Please design the cover that closes the underside of a robot arm's foot. It keeps dust and splashes out of the wiring space and comes off for service. Take the foot's mounting face as zero. The foot has a round recess, 168.6 mm across and 4.5 mm deep. In its floor are six M3 threads, 7 mm deep, on a 160 mm circle, the first at 30°. Inside them a foam ring, 147 to 153 mm across and 2 mm thick, lies on a ledge 1.35 mm deeper than the floor; your cover has to squeeze it flush. Nothing may stand out past the mounting face, as the foot is bolted to a flat pedestal. The only load is the foam's push and a careless hand. We need 500 a year.

A flat disc does the job, so I cut it by laser from 5052 sheet, which needs no tool and no paint against damp. It is 168 mm across, which leaves 0.3 mm all round in the recess.

The depth sets the thickness. An M3 button head is 1.65 mm high, so of the 4.5 mm at most 2.85 is left for the sheet. I take 2 mm, and the heads stay 0.85 mm inside the mounting face.

Six 3.4 mm holes on the 160 mm circle match the threads. They leave 2.3 mm of metal to the rim, and lie outside the foam, so no screw pierces the seal. The disc rests directly on the recess's floor. That stops the screws from crushing the foam beyond 1.35 mm, however hard they are tightened.

CAD program (build123d, mm):

```python
"""Base cover. z = 0 is its outer face, 2.5 mm inside the foot's mounting face; z points into the foot."""

from types import SimpleNamespace as Sizes
from build123d import *

PITCH = {2.5: 0.45, 3: 0.5, 4: 0.7, 5: 0.8, 6: 1, 8: 1, 20: 1.5}  # M8 and M20 are fine threads
CLEARANCE = {2.5: 2.9, 3: 3.4, 4: 4.5, 5: 5.5}
BASE = Sizes(d=233, t=17.5, pcd=200, hole=17, pin=8, room=146, gasket_d=153, cover_d=168, cover_t=2, cover_pcd=160, boss_w=36, boss_top=44, boss_r=115, socket_z=27, seat=50)
UP = (Align.CENTER, Align.CENTER, Align.MIN)
DOWN = (Align.CENTER, Align.CENTER, Align.MAX)
OVER = Rot(180, 0, 0)


def spaced(count, start=None):
    """Even angles, which straddle +x unless a start is given."""
    return [(180 / count if start is None else start) + k * 360 / count for k in range(count)]


def on_face(pcd, angles, z, facing=1):
    return [Rot(0, 0, a) * Pos(pcd / 2, 0, z) * (OVER if facing < 0 else Location()) for a in angles]


def holes(places, d, depth, thread=0, through=True, sink=0, counterbore=None, reamed=False):
    """A pattern of holes. Each place lies in a hole's mouth, with z pointing out."""
    return Sizes(places=places, d=d, depth=depth, thread=thread, through=through, sink=sink, counterbore=counterbore, reamed=reamed,
                 drilled=depth + (0 if through else 1.6 * PITCH[thread] if thread else 0.6 * reamed))


def drill(*patterns):
    """Cuts patterns of holes into the part that is being built."""
    above = 0.2
    for h in patterns:
        with BuildPart() as cutter, Locations((0, 0, above)):
            Cylinder((h.thread or h.d) / 2, h.depth + above, align=DOWN)
            if h.drilled > h.depth:
                Cylinder(h.d / 2 - 0.1 * h.reamed, h.drilled + above, align=DOWN)
            if h.sink:
                Cone(0, h.sink / 2 + above, h.sink / 2 + above, align=DOWN)
            if h.counterbore:
                Cylinder(h.counterbore[0] / 2, h.counterbore[1] + above, align=DOWN)
        with Locations(*h.places):
            add(cutter.part, mode=Mode.SUBTRACT)


COVER_SCREWS = spaced(6)
COVER_HOLES = holes(on_face(BASE.cover_pcd, COVER_SCREWS, 0, -1), CLEARANCE[3], BASE.cover_t)

with BuildPart() as cover:
    Cylinder(BASE.cover_d / 2, BASE.cover_t, align=UP)
    drill(COVER_HOLES)

result = cover.part
```
